A bench-top microplate reader needs the upper half of its housing, over optics and electronics. Positions are in mm from the middle of the seam: x right, y back, z up.
- Seam outline: 391 x 472. The lower half has a tongue 3 high and 1.75 thick, 2.25 inside the outer face.
- Contents reach z 179. The seam is 134 above the table; the reader may be 370 high.
- Brackets with M4 threads touch the side walls inside at x ±191, y ±150, z 18.
- A flush door, 3.5 thick, wraps the top front corner: centred at x 38, 145 wide at its lower edge (z 40). It turns on 4 mm rods at y -82, z 187, rests on 2 mm rubber bumpers and must stay open at 125°. A hand reaches in behind it. Two keepers at x -49.5 and 125.5 hold the rods up from below. They bear at z 180, each with two 2.9 mm tapping screws, 12 mm before and behind the rod.
- A 50 mm fan blows out at the back: x 152, z 81.
- A 48 mm cover closes the injector place at x -80, y -157. Its two M3 screws, 27 mm apart in x, go into heat-set inserts.
- Wiped with detergent or 70% ethanol.
- 1,200 a year.

At 1,200 a year, a curved shell with a recess, a hinge trough and screw bosses is worth a mould. It is PC-ABS; ethanol on stressed places round the screws must be tested.

The outer walls are 4 mm. At the seam they thin to a 2 mm lip, which overlaps the lower half's tongue by 2.4 mm, so there is no straight gap. The sides lean 1.5° to leave the mould. The top is arched at R3000 and falls 236²/6,000 = 9 mm to front and back, so spills run off the open top. At the injector cover they stand in a recess 3 mm deep, so its floor is closed and the holes for the inserts are blind. A 16 mm hole for an injector's tubes would let them in; it is drilled only when an injector is fitted, and must then be sealed round the tubes. What gets under the cover stays in the recess, and must be wiped out with the cover off. Behind the door they run into the hinge trough, where the slots for the rods leave about 1 x 5 mm of the floor open at each end. So once rods and keepers are in, the slots are filled from inside, all round the rods, with neutral-cure silicone (alkoxy, since oxime can crack PC), flush with the trough's floor and ends. A 1 mm spatula clears it from the 1.2 mm gap beside the door, and it sets before the shell goes on the reader. The trough then holds about 10 ml, which must be wiped out. Anything beyond that, and what runs into the 1.2 mm gaps at the door's sides, can still cross the ledge, which is 11 mm wide and has no rim, and drop through the opening into the reader. So it is not proof against spills: the manual must say to wipe it with a damp cloth only, to stand no liquids on it, and after a spill to unplug it and have it dried inside before use.

The door's ledge lies 5.3 mm deep: 3.5 mm of door and 2 mm of bumper, squeezed by 0.2 mm. Inside it, a collar 24 mm deep stiffens the cut-away corner round an opening 119 mm wide at the sill. The hinge trough's back leans 35° from upright, which stops the door at 125°.

Six slots let the fan's air out. The 5.5 mm side holes are drilled after moulding, so the sides need no slides.

The part in CadQuery (millimetres):

```python
"""Upper shell. Here z counts from the table, 134 below the seam."""

from math import cos, radians, sin, tan
import cadquery as cq

UP = (0, 0, 1)
DOWN = (0, 0, -1)
BACK = (0, 1, 0)
WIDTH, DEPTH, HEIGHT, WALL = 391, 472, 328, 4
SEAM = 134
BEVEL_X, BEVEL_Y, BOW, CROWN_R, NOSE_R = 12, 20, 4, 3000, 28
DRAFT, UPPER_DRAFT = 1, 1.5
LIP, SEAM_GAP = 3, 0.6
COVE = WALL / 2
PORT, PORT_D, PORT_SEAT, PORT_SCREWS = (-80, -157), 48, 319.5, [(-13.5, 0), (13.5, 0)]
FAN = (152, 215)
LID_X = 38
LID_W = 147
LID_BOTTOM = 172.5
LID_R = 12
LEDGE, COLLAR, COLLAR_R, RECESS_T, SILL_SLOPE = 5.3, 24, 16, 3, 33
RECESS_COVE, SHUT_OFF = RECESS_T / 2, 3.5  # the collar's lip and the pin slots lean so far, since cavity and core shut along them
KNUCKLE_R = 6
PIN_D = 4
LID_OPEN = 125
HINGE_Y = -82
HINGE_Z = HEIGHT - HINGE_Y**2 / (2 * CROWN_R) - KNUCKLE_R - 0.1
KEEPER_X, KEEPER_SCREW, KEEPER_DROP = LID_W / 2 + 14, 12, 7
SHELL_SCREW_Z = 152
SHELL_HOLE = 5.5


def slope(degrees):
    return tan(radians(degrees))


def on(z, points, origin=(0, 0)):
    """A pattern on a level face."""
    return [(origin[0] + x, origin[1] + y, z) for x, y in points]


def across(points):
    """A prism over the whole width with the given outline in Y and Z."""
    return cq.Workplane("YZ", origin=(-WIDTH / 2, 0, 0)).polyline(points).close().extrude(WIDTH)


def below(z):
    """The room under a level."""
    return cq.Workplane("XY", origin=(0, 0, z)).rect(2 * WIDTH, 2 * DEPTH).extrude(-SEAM)


def boss(points, way, d, height, taper=0):
    """Round posts that stand on the points and narrow toward way."""
    if taper:
        posts = [cq.Solid.makeCone(d / 2, d / 2 - height * slope(taper), height, cq.Vector(*p), cq.Vector(*way)) for p in points]
    else:
        posts = [cq.Solid.makeCylinder(d / 2, height, cq.Vector(*p), cq.Vector(*way)) for p in points]
    return cq.Workplane("XY").newObject(posts)


def hull_section(x, inset, bow, lean=UPPER_DRAFT):
    tilt = radians(UPPER_DRAFT) * ((x > 0) - (x < 0))
    half, rise = DEPTH / 2 - BOW + bow - inset[0], HEIGHT - SEAM - inset[1]
    start, end = -10, half - rise * slope(lean)
    edge = rise - end**2 / (2 * CROWN_R)
    left, right = (-(half - edge * slope(lean)), edge), (half - edge * slope(lean), edge)
    outline = (
        cq.Workplane("XY")
        .polyline([left, (-half - 10 * slope(lean), start), (half + 10 * slope(lean), start), right])
        .threePointArc((0, rise), left)
        .close()
        .val()
    )
    face = cq.Face.makeFromWires(outline)
    face = face.fillet2D(NOSE_R - inset[1], cq.Workplane(obj=face).vertices(">Y").vals())
    plane = cq.Plane(origin=(x, 0, SEAM), xDir=BACK, normal=(cos(tilt), 0, sin(tilt)))
    return face.outerWire().moved(plane.location)


def hull(t, lean=UPPER_DRAFT):
    """The upper housing's outer body, or what lies t inside it: bowed ends, an arched top and bevelled sides."""
    x_in, x_out, bevel = WIDTH / 2 - BEVEL_X - 0.57 * t, WIDTH / 2 - t, BEVEL_Y + 0.28 * t
    body = cq.Workplane(obj=cq.Solid.makeLoft([hull_section(x, (t, t), bow, lean) for x, bow in ((-x_in, 0), (0, BOW), (x_in, 0))]))
    for side in (-1, 1) if t <= WALL else ():
        body = body.union(cq.Solid.makeLoft([hull_section(side * x_in, (t, t), 0), hull_section(side * x_out, (bevel, bevel), 0)], True))
    return body


def coved(body, tool, r):
    """The body less the tool, rounded where their faces meet."""
    rest = body.cut(tool)
    old = cq.Compound.makeCompound(body.edges().vals() + tool.edges().vals())
    return rest.edges().filter(lambda e: old.distance(cq.Vertex.makeVertex(*e.positionAt(0.5).toTuple())) > 0.01).fillet(r)


def well(inset, rear, sill=None):
    """The access door's outline, inset, as a drafted prism that ends at y = rear; sill gives it a sloping floor."""
    half, bottom = LID_W / 2 - inset, LID_BOTTOM + (inset if sill is None else sill)
    side = [(half + (z - LID_BOTTOM) * slope(DRAFT), z) for z in (bottom, HEIGHT + 20)]
    outline = [(LID_X + x, z) for x, z in side] + [(LID_X - x, z) for x, z in side[::-1]]
    prism = cq.Workplane("XZ").polyline(outline).close().extrude(DEPTH / 2 + 10)
    if sill is None:
        prism = prism.edges("|Y and <Z").fillet(LID_R - inset)
    back = [(rear + (z - HEIGHT) * slope(DRAFT), z) for z in (0, 2 * HEIGHT)]
    prism = prism.intersect(across([(-DEPTH, 0), *back, (-DEPTH, 2 * HEIGHT)]))
    if sill is not None:
        floor = [(y, LID_BOTTOM + sill + (y + DEPTH / 2 - 7) * slope(SILL_SLOPE)) for y in (-DEPTH, 0)]
        prism = prism.intersect(across([*floor, (0, 2 * HEIGHT), (-DEPTH, 2 * HEIGHT)]))
        prism = prism.edges().filter(lambda e: e.Center().y > -DEPTH / 2 and e.Center().z < HEIGHT).fillet(COLLAR_R - inset)
    return prism


def trough(grow, top):
    """Room for the access door's knuckles; its sloping back is the door's stop."""
    r, lean = KNUCKLE_R + 0.4 + grow, radians(LID_OPEN - 90)
    low = -r - 0.4
    return (
        across([(-r - 1, top), (-r - 0.4, low), *[((r + z * sin(lean)) / cos(lean), z) for z in (low, top)]])
        .edges("|X and <Z")
        .fillet(RECESS_COVE + grow)
        .translate((0, HINGE_Y, HINGE_Z))
        .intersect(well(-grow, HINGE_Y + 30))
    )


def access_opening():
    """Recess, hinge trough, collar and opening, all open to the top."""
    collar, lip = (well(inset, HINGE_Y - 10 - inset, 2) for inset in (11, 14))
    return [coved(well(0, HINGE_Y), hull(LEDGE), RECESS_COVE), trough(0, 12), coved(collar, hull(COLLAR - RECESS_T, lean=SHUT_OFF), RECESS_COVE), lip]


def pin_slots():
    """Moulded from below, and filled with silicone once the rods are in."""
    return (
        cq.Workplane("XY", origin=(LID_X, HINGE_Y, HINGE_Z - 14))
        .pushPoints([(side * (LID_W / 2 + 5), 0) for side in (-1, 1)])
        .rect(8, PIN_D + 2)
        .extrude(14 + PIN_D / 2 + 0.05, taper=SHUT_OFF)
    )


def rear_vents():
    """Slots that widen toward the outside."""
    flare = 16 * slope(DRAFT)
    slots = cq.Sketch().rarray(1, 8, 1, 6).rect(44 + 2 * flare, 3.6 + 2 * flare).reset().vertices().fillet(1.5 + flare)
    return cq.Workplane("XZ", origin=(FAN[0], DEPTH / 2 - 12 + 16, FAN[1])).placeSketch(slots).extrude(16, taper=DRAFT)


def shell_screws(side):
    x = side * (WIDTH / 2 - (SHELL_SCREW_Z - SEAM) * slope(UPPER_DRAFT))
    return (
        cq.Workplane(cq.Plane(origin=(x, 0, SHELL_SCREW_Z), xDir=BACK, normal=(side, 0, slope(UPPER_DRAFT))))
        .workplane(offset=-1.5 * WALL)
        .pushPoints([(-150, 0), (150, 0)])
        .circle(SHELL_HOLE / 2)
        .extrude(3 * WALL)
    )


def make_upper_shell():
    cavity = hull(WALL).edges().filter(lambda e: e.BoundingBox().xlen < BEVEL_X / 2 and e.Center().z > SEAM).fillet(COVE)
    gutter, collar = trough(RECESS_T, 12), well(11 - RECESS_T, HINGE_Y - 21 + RECESS_T, -1.5)
    shell = (
        hull(0)
        .cut(below(SEAM + SEAM_GAP))
        .cut(coved(cavity, well(-RECESS_T, HINGE_Y).union(gutter), COVE))
        .cut(coved(hull(LEDGE + RECESS_T), collar, RECESS_COVE).cut(gutter))
        .cut(hull(COLLAR, lean=SHUT_OFF))
    )
    screws = [(LID_X + side * KEEPER_X, HINGE_Y + y, HINGE_Z - KEEPER_DROP) for side in (-1, 1) for y in (-KEEPER_SCREW, KEEPER_SCREW)]
    shell = (
        shell.union(boss(on(PORT_SEAT + 2, [PORT]), DOWN, PORT_D + 9, 5.5, 3))
        .union(boss(on(PORT_SEAT - 3, PORT_SCREWS, PORT), DOWN, 9, 6, DRAFT))
        .union(boss(screws, UP, 7, KEEPER_DROP + 3, -DRAFT))
        .cut(boss(screws, UP, 2.3, KEEPER_DROP + 2))
    )
    for opening in access_opening():
        shell = shell.cut(opening)
    # The injector's seat stays closed against spills; a hole for tubes is drilled only when an injector is fitted
    return (
        shell.cut(pin_slots())
        .cut(boss(on(PORT_SEAT, [PORT]), UP, PORT_D + 2, 10, -3))
        .cut(boss(on(PORT_SEAT, PORT_SCREWS, PORT), DOWN, 4, 7))
        .cut(rear_vents())
        .cut(hull(WALL / 2).intersect(below(SEAM + LIP)))
        .cut(shell_screws(-1))
        .cut(shell_screws(1))
    )


result = make_upper_shell()
```
